Two of these pins carry a spring balancer between the horns of a robot's turret, one from each side. Datum: the horn's outer face, z inward.

1. Horn: 52 bore down to z 58; four M8 threads on radius 35, at 45°.
2. Balancer can: its boss begins at z 63. A drawn-cup needle bearing for a 40 mm pin lies from z 67.5 to 87.5, with a seal ahead of it from z 63.5. The needles run directly on the pin.
3. The springs' room begins at z 93, and nothing may enter it.
4. Load: 13 kN across the pin. The can rocks between -20° and +22°.
5. The two pins also keep the can from wandering sideways by more than 1 mm.
6. The bearing must take grease from outside, with the pin in place.
7. We need 6,000 a year.

Needles that rock over a short arc soon mark soft steel. So the pin is 16MnCr5, turned, case-hardened and ground on its seats.

The 52 part fills the horn's bore and runs on to z 62.7, 0.3 short of the can's boss. That shoulder limits the side play. The 40 part ends at z 92, 1 mm before the spring room. At the step between them the load bends the pin with 13 kN × 14.8 mm = 192 N m, only 31 MPa even with the grease hole down its middle.

A head 94 across and 12 thick takes the four M8 screws in counterbores. An M10 x 1 thread in its centre takes a nipple. The hole runs on to z 84, and a 4 mm cross hole opens under the needles, to be set on the unloaded side.

The model, in build123d:

```python
"""Balancer trunnion."""

import math
from collections import namedtuple
from build123d import *

PLAY = 0.02  # a side, off the spigots that centre a joint
PITCH = {4: 0.7, 5: 0.8, 6: 1, 8: 1.25, 10: 1.5, 12: 1.75, 16: 2, 20: 2.5}
CLEARANCE = {4: 4.5, 5: 5.5, 6: 6.6, 8: 9, 10: 11, 12: 13.5, 16: 17.5, 20: 24}
SPOT_FACE = {4: 8, 5: 10, 6: 11, 8: 15, 10: 18, 12: 20, 16: 26, 20: 40}
HORN_SPAN = 217
HORN_BORE = 26
CAN_BORE = 124
CAN_BOSS = 154
TRUNNION_R = 20
Drilled = namedtuple("Drilled", "side at d depth kind thread pitch", defaults=("drill", 0, 0))  # side: the face it is drilled from
Seat = namedtuple("Seat", "side kind centre inner outer floor top")  # a bore, boss, groove, ring, chamfer, ramp or round face, cut from top to floor
Pad = namedtuple("Pad", "side centre size floor top corner", defaults=(10,))  # a milled flat
SKETCH_PLANES = {"X": Plane.YZ, "Y": Plane.XZ, "Z": Plane.XY}


def point(axis, level, u=0, v=0):
    return Vector({"X": (level, u, v), "Y": (u, level, v), "Z": (u, v, level)}[axis[-1]])


def way(side):
    return point(side, -1 if side[0] == "-" else 1) if isinstance(side, str) else side


def polar(radius, angle, centre=(0, 0)):
    return centre[0] + radius * math.cos(math.radians(angle)), centre[1] + radius * math.sin(math.radians(angle))


def circle_of(radius, count, start=None, centre=(0, 0)):
    return [polar(radius, (180 / count if start is None else start) + 360 * k / count, centre) for k in range(count)]


def corners_of(size, centre=(0, 0), *radius):
    return [(centre[0] + a * size[0] / 2, centre[1] + b * size[1] / 2, *radius) for a, b in ((-1, -1), (1, -1), (1, 1), (-1, 1))]


def rounded(corners):
    """An outline's bends: where each begins, its middle if it is an arc, and where it ends."""
    bends = []
    for k, corner in enumerate(corners):
        here, size = Vector(corner[:2]), corner[2] if len(corner) > 2 else 0
        back, ahead = ((Vector(corners[j % len(corners)][:2]) - here).normalized() for j in (k - 1, k + 1))
        half = math.radians(back.get_angle(ahead)) / 2
        run = size / math.tan(half) if size > 0 else -size
        middle = here + (back + ahead).normalized() * (size / math.sin(half) - size) if size > 0 else None
        bends.append((here + back * run, middle, here + ahead * run))
    return bends


def oblong(size, centre=(0, 0), radius=0):
    return rounded(corners_of(size, centre, radius))


def sketch(bends, plane=Plane.XY):
    with BuildSketch(plane) as drawn:
        with BuildLine():
            for (start, middle, end), (following, _, _) in zip(bends, bends[1:] + bends[:1]):
                if middle is not None:
                    ThreePointArc(start, middle, end)
                elif (end - start).length > 1e-6:
                    Line(start, end)
                if (following - end).length > 1e-6:
                    Line(end, following)
        make_face()
    return drawn.sketch


def slab(axis, bends, start, end, edge=0, draft=0, mode=Mode.ADD):
    """An outline extruded along an axis. edge rounds the far rim, or (near, far) both."""
    plane, along = SKETCH_PLANES[axis], point(axis, math.copysign(1, end - start))
    with BuildPart() as body:
        extrude(sketch(bends, plane.offset(plane.z_dir.dot(point(axis, start)))), amount=abs(end - start), dir=along)
        if draft:
            walls = [face for face in body.faces() if abs(face.normal_at().dot(along)) < 0.5]
            add(body.solid().draft(walls, Plane(point(axis, start), z_dir=along), draft), mode=Mode.REPLACE)
        for rim, radius in zip((0, -1), edge if isinstance(edge, tuple) else (0, edge)):
            if radius:
                fillet(body.faces().sort_by(Axis((0, 0, 0), along))[rim].edges(), radius)
    add(body.part, mode=mode)


def turned(profile, axis="Z", centre=(0, 0), mode=Mode.ADD):
    origin, along, out = point(axis, 0, *centre), point(axis, 1), point(axis, 0, -1, 0)
    revolve(sketch(rounded(profile), Plane(origin, x_dir=out, z_dir=out.cross(along))), Axis(origin, along), mode=mode)


def barrel(radius, start, end, axis="Z", centre=(0, 0), bore=0, edge=0, mode=Mode.ADD):
    turned([(bore, start), (radius, start), (radius, end, edge), (bore, end)], axis, centre, mode)


def drilled(side, level, points, d, depth, kind="drill"):
    return [Drilled(side, point(side, level, *p), d, depth, kind) for p in points]


def tapped(side, level, points, size, thread, depth=None, pitch=None):
    pitch = pitch or PITCH[size]
    return [Drilled(side, point(side, level, *p), size, depth or thread + 2.5 * pitch, "tap", thread, pitch) for p in points]


def cleared(side, level, points, size, grip, sunk=0, seat=None):
    """Clearance holes under heads that bear at level, spot-faced or counterbored from sunk above it."""
    above = level + (sunk if side[0] == "+" else -sunk)
    return drilled(side, above, points, seat or SPOT_FACE[size], sunk, "flat") * bool(sunk) + drilled(side, level, points, CLEARANCE[size], grip)


def machine(cuts):
    """Takes seats, flats and holes out of the piece being built."""
    bits, threads = [], []
    for cut in cuts:
        if isinstance(cut, Seat) and cut.kind in ("chamfer", "ramp"):
            (near, low), (far, high) = ((cut.inner + k * (cut.outer - cut.inner), cut.floor + k * (cut.top - cut.floor)) for k in (-1, 2 if cut.kind == "chamfer" else 1))
            turned([(near, low), (far, high), (near, high)], cut.side[1], cut.centre, Mode.SUBTRACT)
        elif isinstance(cut, Seat):
            barrel(cut.outer, cut.floor, cut.top, cut.side[1], cut.centre, bore=cut.inner * (cut.kind in ("boss", "ring")), mode=Mode.SUBTRACT)
        elif isinstance(cut, Pad):
            slab(cut.side[1], oblong(cut.size, cut.centre, cut.corner), cut.floor, cut.top, mode=Mode.SUBTRACT)
        else:
            mouth = Plane(cut.at, z_dir=-way(cut.side))
            (threads if cut.kind == "flat" else bits).append(Solid.make_cylinder((cut.d - cut.pitch) / 2, cut.depth, mouth))
            threads += [Solid.make_cylinder(cut.d / 2, cut.thread, mouth)] if cut.thread else []
    for tools in (threads, bits):
        if tools:
            add(tools, mode=Mode.SUBTRACT)


TRUNNION_SCREWS = circle_of(35, 4)


def grease_port(side, level, at, depth, sunk=0):
    return drilled(side, level + (sunk if side[0] == "+" else -sunk), [at], 18, sunk, "flat") * bool(sunk) + tapped(side, level, [at], 10, 9, depth, pitch=1)


EDGE = -0.5  # lead-in chamfer
TRUNNION_HEAD, TRUNNION_LENGTH = 12, HORN_SPAN - CAN_BORE - 1
TRUNNION_SEATS = (HORN_BORE - PLAY, TRUNNION_R - PLAY / 2)  # in the horn, and the needles' raceway
TRUNNION_SHOULDER = HORN_SPAN - CAN_BOSS - 0.3
TRUNNION = [(0, -TRUNNION_HEAD), (47, -TRUNNION_HEAD, -1), (47, 0, EDGE), (TRUNNION_SEATS[0], 0), (TRUNNION_SEATS[0], TRUNNION_SHOULDER, -0.3), (TRUNNION_SEATS[1], TRUNNION_SHOULDER),
            (TRUNNION_SEATS[1], TRUNNION_LENGTH, -1), (0, TRUNNION_LENGTH)]


def grease_way(head, level, side, radius):
    """From a nipple in a pin's head to the unloaded side of its raceway."""
    return grease_port("-Z", -head, (0, 0), head + level + 3) + drilled(side, way(side).X * (radius + 0.2), [(0, level)], 4, radius)


TRUNNION_CUTS = cleared("-Z", 6 - TRUNNION_HEAD, TRUNNION_SCREWS, 8, 6, sunk=6)
TRUNNION_WAY = grease_way(TRUNNION_HEAD, TRUNNION_LENGTH - 11, "-X", TRUNNION_R)
profile = TRUNNION
cuts = TRUNNION_CUTS + TRUNNION_WAY

with BuildPart() as part:
    turned(profile)
    machine(cuts)

result = part.part
```
